This part joins a robot's lifting tube, its arm and its head. Heights are from the shoulder axis, which lies 47 mm ahead of the tube's axis.

The tube is 19 across, ends at +71, and has a groove 4.08 wide and 1.25 deep down its front. The shoulder servo is 33.5 front to back and 44 wide, and reaches from -13.75 to +44.75. It has M2.5 threads in both sides at +31 and +41, 11 ahead and behind, and plugs front and back at +32. Arm plates, 32 wide, swing from hanging to 40 degrees above level, 26 to 29 from the middle.

The head's mast is a 1.9 mm channel, 42 wide, open to the rear. Its front face is 13 ahead of the axis, with M4 holes at +68 and +86. Five cables, 3 to 4 thick, hang behind the tube. The fixed column rises to +11; leave room for a finger. The servo stalls at 10.6 N m. Two a year.

Servo pocket, tube clamp and mast foot point three ways, so I sinter them as one PA12 body and paint it.

The servo slides in from the front between cheeks 44.3 apart, with a 13 mm roof over it. Three screws a side hold it. The fourth thread, low in front, stays free, because the cheeks are cut away there: at 40 degrees the arm plate rises to +35 at the front edge, and the cheek starts at +39.

The clamp is 32 across and 40 high, slit 2 wide and drawn together by two M4 screws. Its bore is closed at the top, so the tube's end sets the height. A 3.8 rib in the groove stops the head from turning even if the clamp slips. The clamp begins at +36, 25 above the column.

A 37 high block fills the mast's channel and takes two M4 inserts. A 20 thick web ties it to the clamp. Behind, five open seats grip the cables. Each is 0.3 narrower than its cable: in a seat 0.1 wider than the cable, it can slide through and pull at its connection in the head.

CAD program (CadQuery, mm):

```python
"""Shoulder mount. Clamps the inner tube, and carries the shoulder servo and the mast.

Drawn in its place in the robot: the shoulder axis is at y = -112, z = 694, and the front is towards -y.
"""

import cadquery as cq

THIN = 1.9
THIN_BEND = 2
PLAY = 0.3  # across the block in the mast's channel, both sides together
LEAD_IN = 0.4  # chamfer where one piece enters another
FIT = 0.15  # on each side of the servo in its pocket
CLEAR = {2: 2.4, 2.2: 2.5, 2.5: 2.9, 2.9: 3.3, 3: 3.4, 4: 4.5}  # clearance holes
COLUMN_Y = -65
TUBE_PLAY = 0.15
INNER_D = 19
INNER_TOP = 765
KEY_W = 4
BIG = dict(w=33.5, nose=13.75, tail=44.75, t=44, horn=26, face=26, ring=22, screw=2.5, across=22, rows=(31, 41), plug=32, pilot=8, screws=8)
SHOULDER_Y, SHOULDER_Z = -112, 694
MOUNT_W, MOUNT_LUG, CHEEK_ZS = 68, 7, (733, 719)  # the cheeks' lower edge, in front and behind
CLAMP_D, CLAMP_Z, CLAMP_TOP, CLAMP_EAR, CLAMP_Y, CLAMP_ZS = 32, 730, 770, 9, -46, (742, 759)
HANGING = 3, 3, 3.5, 4, 4  # the cables from the head: the servos' supply and return, stop and bus, camera, microphone
COMB_XS, COMB_Y, COMB_T = [5 + 6 * k for k in range(len(HANGING))], -34, 5  # they are pressed into its open seats
COMB_GRIP = 0.3  # each seat is so much narrower than its cable
MAST_W = 42
MAST_Y = -125
MAST_Z = 752
MAST_FOOT_ZS = (762, 780)
SIDES = (1, -1)


def both(half):
    return -half, half


def around(middle, size):
    return middle - size / 2, middle + size / 2


def block(x, y, z):
    """A box between three pairs of coordinates."""
    return cq.Workplane(origin=(x[0], y[0], z[0])).box(x[1] - x[0], y[1] - y[0], z[1] - z[0], centered=False)


def case_holes(servo):
    return [(side * servo["across"] / 2, y) for y in servo["rows"] for side in SIDES]


MOUNT_SCREWS = case_holes(BIG)[::2] + case_holes(BIG)[3:]

back, roof, cheek = SHOULDER_Y + BIG["w"] / 2, SHOULDER_Z + BIG["tail"], BIG["t"] / 2 + FIT
tenon, front, lintel = MAST_Y + THIN, SHOULDER_Y - 17, SHOULDER_Z + BIG["plug"] + 8

mount = (
    cq.Workplane("YZ")
    .polyline([(front, CHEEK_ZS[0]), (SHOULDER_Y + 8, CHEEK_ZS[1]), (back + 6, CHEEK_ZS[1]), (back + 6, MAST_Z), (front, MAST_Z)])
    .close()
    .extrude(MOUNT_W / 2, both=True)
    .edges("|X and (not >Z)")
    .fillet(3)
    .edges("|X and >Z and <Y")
    .fillet(2)
)

# the servo's pocket, with a lead-in
pocket = (
    cq.Workplane(origin=(0, 0, SHOULDER_Z))
    .polyline([(cheek + 1, front), (cheek, front + 1), (cheek, back), (-cheek, back), (-cheek, front + 1), (-cheek - 1, front)])
    .close()
    .extrude(BIG["tail"])
)
mount = mount.cut(pocket)
mount = mount.cut(block(both(cheek), (back, back + 6), (SHOULDER_Z, lintel)))  # room for the servo's plug

mast_block = (
    cq.Workplane(origin=(0, tenon + 7, MAST_Z))
    .rect(MAST_W - 2 * THIN - PLAY, 14)
    .extrude(MAST_FOOT_ZS[1] + 9 - MAST_Z)
    .edges("|Z")
    .fillet(THIN_BEND + 0.5)
)

# web from the tenon to the clamp
web = (
    cq.Workplane("YZ")
    .polyline([(back + 1, lintel), (COLUMN_Y, lintel), (COLUMN_Y, CLAMP_TOP), (tenon + 13, CLAMP_TOP), (tenon + 13, roof + 1), (back + 1, roof + 1)])
    .close()
    .extrude(10, both=True)
)

clamp = cq.Workplane(origin=(0, COLUMN_Y, CLAMP_Z)).circle(CLAMP_D / 2).extrude(CLAMP_TOP - CLAMP_Z)
ears = block(both(CLAMP_EAR), (COLUMN_Y, CLAMP_Y + 6), (CLAMP_Z, CLAMP_TOP))

# cable comb
comb = (
    cq.Workplane(origin=((COMB_XS[0] + COMB_XS[-1]) / 2, COMB_Y - 3, CLAMP_Z))
    .rect(COMB_XS[-1] - COMB_XS[0] + 8, 13)
    .extrude(COMB_T)
    .edges("|Z")
    .fillet(1)
)
for x, d in zip(COMB_XS, HANGING):
    comb = comb.cut(cq.Workplane(origin=(x, COMB_Y, CLAMP_Z)).circle((d - COMB_GRIP) / 2).extrude(COMB_T))
    comb = comb.cut(block(around(x, 0.8 * d), (COMB_Y, COMB_Y + 5), (CLAMP_Z, CLAMP_Z + COMB_T)))

mount = mount.union(mast_block).union(web).union(clamp).union(ears).union(comb)

# the tube's bore, with a lead-in at the mouth
bore_r, bore_depth = (INNER_D + TUBE_PLAY) / 2, INNER_TOP - CLAMP_Z
bore = (
    cq.Workplane("XZ", origin=(0, COLUMN_Y, CLAMP_Z))
    .polyline([(0, 0), (bore_r + LEAD_IN, 0), (bore_r, LEAD_IN), (bore_r, bore_depth), (0, bore_depth)])
    .close()
    .revolve(360, (0, 0, 0), (0, 1, 0))
)
mount = mount.cut(bore)
mount = mount.cut(block(both(1), (COLUMN_Y - INNER_D / 2, COMB_Y), (CLAMP_Z, CLAMP_TOP)))  # slit
mount = mount.union(block(both(KEY_W / 2 - 0.1), around(COLUMN_Y - INNER_D / 2, 2), (CLAMP_Z + 1, INNER_TOP)))  # rib in the tube's keyway

clamp_screws = [(CLAMP_Y, z) for z in CLAMP_ZS]
seats = [(SHOULDER_Y + x, SHOULDER_Z + y) for x, y in MOUNT_SCREWS]
seat_x = BIG["t"] / 2 + MOUNT_LUG
mount = mount.cut(cq.Workplane("YZ").pushPoints(clamp_screws).circle(CLEAR[4] / 2).extrude(CLAMP_EAR, both=True))
mount = mount.cut(cq.Workplane("YZ").pushPoints(seats).circle(CLEAR[2.5] / 2).extrude(seat_x, both=True))
for side in SIDES:
    mount = mount.cut(cq.Workplane("YZ", origin=(side * CLAMP_EAR, 0, 0)).pushPoints(clamp_screws).circle(9.5 / 2).extrude(side * 10))
    mount = mount.cut(cq.Workplane("YZ", origin=(side * seat_x, 0, 0)).pushPoints(seats).circle(5.2 / 2).extrude(side * MOUNT_LUG))
mount = mount.cut(cq.Workplane("XZ", origin=(0, tenon, 0)).pushPoints([(0, z) for z in MAST_FOOT_ZS]).circle(5 / 2).extrude(-8))

result = mount
```
